Screws and chips get dropped on our gantry's base modules. Please design the lid that keeps them off the ball screw.

Heights z are from the module's underside, x from its centreline, y from its front end. The lid rests on two pads, 30 mm wide, with tops at z = 62. They span y = 7 to 25 and y = 663 to 705, with M4 threads at x = ±10.5, y = 21 and y = 667. Below the pads the supports widen to about 36 mm at z = 56.5. End parts stand at y = 7 and y = 705.

A carriage runs underneath with its deck at z = 53. Its two ears rise outside the lid with inner faces at x = ±40.5, and they carry a flat plate across the top at z = 68. Nothing may touch while it moves. A hand resting at mid-length with 40 N must not push the lid onto the carriage.

Quantity: 400 a year.

The lid has to be thin, since it lives between a deck at 53 mm and a plate at 68 mm, yet span 646 mm between its screws. At 400 a year, about 280 m, an extrusion in 6063-T6 gives an arched and ribbed section with no further forming. It is sawn to 697 mm, drilled and anodised. Each end stays 0.5 mm short of its neighbour.

The skin is 1.8 to 2.2 mm thick and 79 mm wide, 1 mm inside each ear. The arch peaks at 65.5 mm. Four ribs and the side walls reach down to 56.5 mm, 3.5 mm above the deck. I estimate the section's second moment at 1,400 mm⁴, so 40 N at mid-span bends it 40·646³/(48·69,000·1,400) = 2.3 mm. That should be tried with a real hand.

A thicker middle strip lies on the pads. The screw seats are sunk to 64 mm, which leaves 2 mm under each pan head and 0.9 mm between head and plate.

CAD program (build123d, mm):

```python
"""X cover."""

import math
from functools import cache
from typing import NamedTuple
from build123d import *

DOWN = (0, 0, -1)
AHEAD = (0, 1, 0)
RIGHT = (1, 0, 0)
HANGS = (Align.CENTER, Align.CENTER, Align.MAX)
PITCH = {2.5: 0.45, 3: 0.5, 4: 0.7, 5: 0.8, 6: 1, 8: 1, 12: 1}  # M8 and M12 are fine threads
CLEARANCE = {2.5: 2.9, 3: 3.4, 4: 4.5, 5: 5.5, 6: 6.6}
PAN_HEAD = {3: (5.6, 2.4), 4: (8, 3.1)}  # ISO 7045: head, height
COVER_ROOM = 0.5  # each sawn end of a cover stops so far short of its cap or mount


class Wide:
    """The 102 mm module: both base modules and the beam."""
    prefix = ""
    half, wall_top, wall_inside, foot_chamfer = 51, 44, 40.5, 4
    slot_z, slot_depth, side_lines = 28, 4, (11, 18, 22)
    seat, seat_edge, rib, trough = 9, 35, (18, 20.5, 10.5), 5.5  # rib: from, to, top
    cover_half, cover_low, cover_edge, crown, cover_wall, cover_line = 39.5, 56.5, 60, 65.5, 1.8, 28.5
    cover_rib, cover_ribs = 3.5, (25.2, 32.2)
    pad, pad_half, cover_screw_x, cover_screw_seat = 62, 15, 10.5, 64
    cover_screw_tail, cover_screw_housing = 14, -10
    cap, cap_screws = 7, [(43.5, 26.5), (23.5, 6)]
    tail, housing, mount, tail_half, housing_half = 18, 28, 54, 39, 36.5
    ledge = (14, 54.5)  # the housing carries the cover on a ledge, under which the carriage runs: long, underside
    tail_shoulder, housing_shoulder, relief, hold_x, hold_seat = 38, 50, (44, 2), 31, 17
    tail_hold, housing_hold, housing_dowel = 8, 10, 19
    mount_screws, mount_dowel, mount_grip, mount_low = [(30, 24), (30, 46)], (30, 35), 32, 4.5
    mount_relief = (0.5, 12)  # the mount seats on the housing alone, clear of the body's end: deep, top
    carriage, carriage_half, ear_inside, ear_top, deck, wing, belly_half = 110, 50, 40.5, 68, 53, 45, 39
    ear_holes, ear_spare = (44.5, 46), -8
    flag_y, flag_screws, flag_length, flag_sheet = 28, (8, 62), 30, 1.5
    keel_half, keel, grease, nipple = 13, 16.5, (-25, 49), 5  # the blocks bear on the keel's flanks
    rails, rail, rail_pitch, rail_screw = (-26.5, 26.5), (12, 8), 25, 3  # MGN12
    blocks, block, block_holes = (-25, 32), (27, 45.4, 13), 20  # MGN12H
    axis, screw, lead, screw_bore = 35, 16, 20, 20
    nut, nut_flange, nut_circle = (28, 47), (48, 40, 10), 38  # DIN 69051 flange: across, flats, thick
    nut_screw, nut_turns, nut_spare = 5, (0, 45, 135, 180), (225, 315)  # the two lowest holes lie beside the keel and stay empty
    fixed, floating, clip, shaft_end = (12, 28, 8), (10, 26, 8), 8, 10  # 7001 and 6000
    room, retainer_circle, retainer_turn, mount_bore = 44, 36, 45, 36
    coupling, clamp, clamp_x, clamp_seat = (30, 30, 10), 3, 10.5, 4  # across, long, hub
    bumper, bumper_stud, bumper_pocket = (14, 20, 12), 4, 18  # across, long, stroke
    tail_bumper, housing_bumper = (32, 31), (22, 42)  # on the carriage's two ends
    frame, pilot, motor_circle, motor_screw, motor_turns = 60, (50, 3), 70, 5, (45, 135, 225, 315)  # 60 mm servo face
    shaft, motor_flange, motor_foot = (14, 30), 8, 0


BRIDGE_Y = 433
CAP_RADIUS = 2


class Module(NamedTuple):
    """One linear module. Lengths count from the outer face of its end cap."""
    name: str
    size: type
    place: Location
    cover_end: float
    body_end: float
    rail_length: float
    stroke: float  # rated; the bumpers stand a few millimetres beyond it
    at: float  # the carriage's middle
    base: str
    slide: str
    motor_length: float = 0  # none on the idle side
    encoder: float = 0  # its cap's length
    encoder_across: float = 0

    @property
    def letter(self):
        return self.name[0]

    @property
    def housing_at(self):
        return self.cover_end - self.size.housing

    @property
    def travel(self):
        """The carriage's middle where the two pairs of bumpers first touch."""
        s = self.size
        _, long, stroke = s.bumper
        return s.cap + s.tail + long + s.carriage / 2, self.housing_at - (stroke if s is Wide else long) - s.carriage / 2

    @property
    def rail_at(self):
        return (self.size.cap + self.size.tail + self.housing_at - self.rail_length) / 2


X = Module("X", Wide, Location(), 705, 705, 645, 500, BRIDGE_Y, "frame", "bridge", 108, 24, 60)


class Holes(NamedTuple):
    """Like holes: their mouths, the way into the metal, and the depth of the full diameter."""
    name: str
    at: list
    way: tuple
    d: float
    depth: float
    kind: str = "drill"  # or tap, ream
    blind: bool = False
    counterbore: tuple = (0, 0)
    countersink: float = 0

    @property
    def drill_d(self):
        return {"drill": self.d, "tap": self.d - PITCH.get(self.d, 0), "ream": round(self.d) - 0.2}[self.kind]

    @property
    def drill_depth(self):
        return self.depth + self.blind * (2 * PITCH[self.d] if self.kind == "tap" else 1)

    def seats(self, below=None):
        """A place in each hole with z out of it: where the screw's head bears, or so far below the mouth."""
        below = self.counterbore[1] if below is None else below
        return [Plane(Vector(p) + Vector(self.way) * below, AHEAD if self.way[0] else RIGHT, -Vector(self.way)).location for p in self.at]


def both(points):
    """The points and their mirror images across x = 0."""
    return [(side * x, *rest) for side in (-1, 1) for x, *rest in points[::side]]


def drill(patterns):
    """Cuts hole patterns into the part that is being built."""
    for h in patterns.values():
        with Locations(*h.seats(0)):
            Cylinder(h.d / 2, h.depth, align=HANGS, mode=Mode.SUBTRACT)
            if h.blind:
                Cylinder(h.drill_d / 2, h.drill_depth, align=HANGS, mode=Mode.SUBTRACT)
            if h.counterbore[0]:
                Cylinder(h.counterbore[0] / 2, h.counterbore[1], align=HANGS, mode=Mode.SUBTRACT)
            if h.countersink:
                Cone(h.d / 2, h.countersink / 2, (h.countersink - h.d) / 2, align=HANGS, mode=Mode.SUBTRACT)


def table(*patterns):
    return {h.name: h for h in patterns}


def cover_holes(m):
    s = m.size
    at = both([(s.cover_screw_x, y, s.crown) for y in (s.cap + s.cover_screw_tail, m.housing_at + s.cover_screw_housing)])
    return table(Holes("cover", at, DOWN, CLEARANCE[4], s.crown - s.pad, counterbore=(PAN_HEAD[4][0] + 0.5, s.crown - s.cover_screw_seat)))


def across(y):
    """The plane of a module's section at y; a negative amount extrudes toward the motor."""
    return Plane.XZ.offset(-y)


def symmetric(half):
    """The corners of an outline from those of its right half, which rise."""
    return [*half, *[(-x, z) for x, z in reversed(half)]]


def corners(sketch, *points):
    """The sketch's vertices at these points and at their mirror images."""
    return [v for v in sketch.vertices() if any(math.dist((abs(v.X), v.Y), p) < 0.01 for p in points)]


def crown_outline(s, low, inset=0):
    """All that lies under the cover's outer face (or inset from it), down to the height low."""
    half = s.cover_half - inset
    with BuildSketch() as outline:
        if s is Wide:
            with BuildLine():
                Polyline((-half, s.cover_edge - inset), (-half, low), (half, low), (half, s.cover_edge - inset))
                ThreePointArc((half, s.cover_edge - inset), (0, s.crown - inset), (-half, s.cover_edge - inset))
            make_face()
            fillet(corners(outline, (half, s.cover_edge - inset)), max(CAP_RADIUS - inset, 0.5))
        else:
            ridge = [] if inset else [(s.cover_line + 3, s.cover_edge), (s.cover_line, s.crown)]
            Polygon(*symmetric([(half, low), (half, s.cover_edge - inset), *ridge]), align=None)
            fillet(corners(outline, (half, s.cover_edge - inset)), 6 - inset)
            if ridge:
                fillet(corners(outline, ridge[0]), CAP_RADIUS)
    return outline.sketch


def cover_section(s):
    """Ribbed inside, so that a hand may lean on it."""
    with BuildSketch() as hollow:
        add(crown_outline(s, s.cover_low, s.cover_wall))
        with Locations(*both([(x, s.cover_low) for x in s.cover_ribs])):
            Rectangle(s.cover_rib, s.crown, mode=Mode.SUBTRACT)
    with BuildSketch() as section:
        add(crown_outline(s, s.cover_low))
        add(hollow.sketch, mode=Mode.SUBTRACT)
        if s is Wide:
            with Locations((0, s.pad + 1)):
                Rectangle(2 * s.pad_half + 2, 2)
            fall = (s.crown - s.cover_edge) * (s.cover_line / s.cover_half) ** 2
            with Locations(*both([(s.cover_line, s.crown - fall + 0.3)])):
                Circle(0.6, mode=Mode.SUBTRACT)
        fillet(section.vertices().group_by(Axis.Y)[0], 0.4)
    return section.sketch


def module_cover(m):
    with BuildPart() as part:
        extrude(across(m.size.cap + COVER_ROOM) * cover_section(m.size), amount=m.cover_end - m.size.cap - 2 * COVER_ROOM, dir=AHEAD)
        drill(cover_holes(m))
    return part.part


@cache
def make_x_cover():
    return module_cover(X)


result = make_x_cover()
```
